In both shoulders and in the neck, a servo stands on a turning spindle. We need the piece between them, 300 a year. Zero is the spindle's top face, on its axis.

- Spindle: 42 mm across, with M3 threads 6 mm deep at ±7 mm along the servo's width and ±15.5 mm across it.
- Servo: 30 mm wide, its lower end 6 mm up. Both side faces have M3 threads 14 mm up, 12 mm either side of the middle.
- In the shoulder, a plug 8.5 mm wide enters a connector on the servo's side from below. The connector is 11 mm wide and its mouth is 24 mm up.
- All this sits in a round cuff of 31 mm inside radius. A moving 4.5 mm cable must pass between cuff and part.

The joint's peak is 12 N m, tilting the servo toward its sides.

A servo held by both sides on a flat flange asks for a U. Bent from 2 mm aluminium, it is one laser-cut blank with two bends.

The legs stand 30.4 mm apart, 0.4 mm more than the servo, and the side screws draw them up to it. They are 33 mm wide, which puts their corners 23.8 mm from the axis and leaves 7.2 mm to the cuff for the cable. The floor's screws need more width, so ears widen it to 40 mm over the middle 23 mm only.

The peak puts 12,000 / 32.4 = 370 N on each leg. Between leg and screw heads lie 6.4 mm, and the servo keeps the leg upright, which halves the moment: 1,180 N mm on 33 x 2² / 6 = 22 mm³. That is 54 MPa. The same moment runs up the leg to its screws, where a slot and the screw holes leave 14.2 mm of the width, or 9.5 mm³: 125 MPa, against a yield of 160.

Both legs have a slot 12 mm wide, open at the top and reaching down to 8 mm above the base. It clears the plug and its cable, and leaves a prong for each screw.

The model, in CadQuery:

```python
"""Cradle. The origin is on the spindle's axis, 56 mm above its top face, which lies at z = -56; x runs along the servo's width."""

import cadquery as cq

CLEAR = {2: 2.4, 2.5: 2.9, 3: 3.4, 4: 4.5, 5: 5.5, 6: 6.6, 10: 11}
LARGE = dict(l=65, w=30, h=48, end=15, rows=(20, 42), pitch=24, screw=3, horn=24, circle=16, horn_screw=3)
SOCKET = (11, 12, 7)
SERVO_PLAY = 0.4  # in a bent cradle; the servo's round edges lead it in, and the screws draw the thin legs up to it
SHEET = 2
CRADLE_Z, CRADLE_W, CRADLE_LEG, CRADLE_HOLES = -56, 40, 22, [(x, y) for x in (-7, 7) for y in (-15.5, 15.5)]
CRADLE_LEG_W, CRADLE_EAR = 33, 23  # the legs are narrower than the floor's ears, so that the arm's lead passes between them and the cuff

SERVO_HALF = LARGE["w"] / 2
CRADLE_HALF = SERVO_HALF + SERVO_PLAY / 2 + SHEET
CRADLE_SCREWS = [(k * LARGE["pitch"] / 2, -LARGE["rows"][1]) for k in (-1, 1)]

out = CRADLE_HALF
standing = (True, True, False)

# the bent strip: the inside radius is one thickness
inside = (
    cq.Workplane("XY", origin=(0, 0, CRADLE_Z + SHEET))
    .box(2 * (out - SHEET), CRADLE_LEG_W, CRADLE_LEG - SHEET, centered=standing)
    .edges("|Y and <Z")
    .fillet(SHEET)
)
cradle = (
    cq.Workplane("XY", origin=(0, 0, CRADLE_Z))
    .box(2 * out, CRADLE_LEG_W, CRADLE_LEG, centered=standing)
    .edges("|Y and <Z")
    .fillet(2 * SHEET)
    .cut(inside)
    .edges("|X and >Z")
    .fillet(5)
)

# ears for the screws into the spindle
ears = (
    cq.Workplane("XY", origin=(0, 0, CRADLE_Z))
    .box(CRADLE_EAR, CRADLE_W, SHEET, centered=standing)
    .edges("|Z")
    .fillet(3)
)

# room for the servo's plug
plug = (
    cq.Workplane("XY", origin=(0, 0, CRADLE_Z + CRADLE_LEG))
    .box(2 * out, SOCKET[0] + 1, 28)
    .edges("|X")
    .fillet(3)
)

servo_holes = cq.Workplane("YZ").pushPoints(CRADLE_SCREWS).circle(CLEAR[3] / 2).extrude(out, both=True)
spindle_holes = (
    cq.Workplane("XY", origin=(0, 0, CRADLE_Z))
    .pushPoints(CRADLE_HOLES)
    .circle(CLEAR[3] / 2)
    .extrude(SHEET)
)

result = cradle.union(ears).cut(plug).cut(servo_holes).cut(spindle_holes)
```
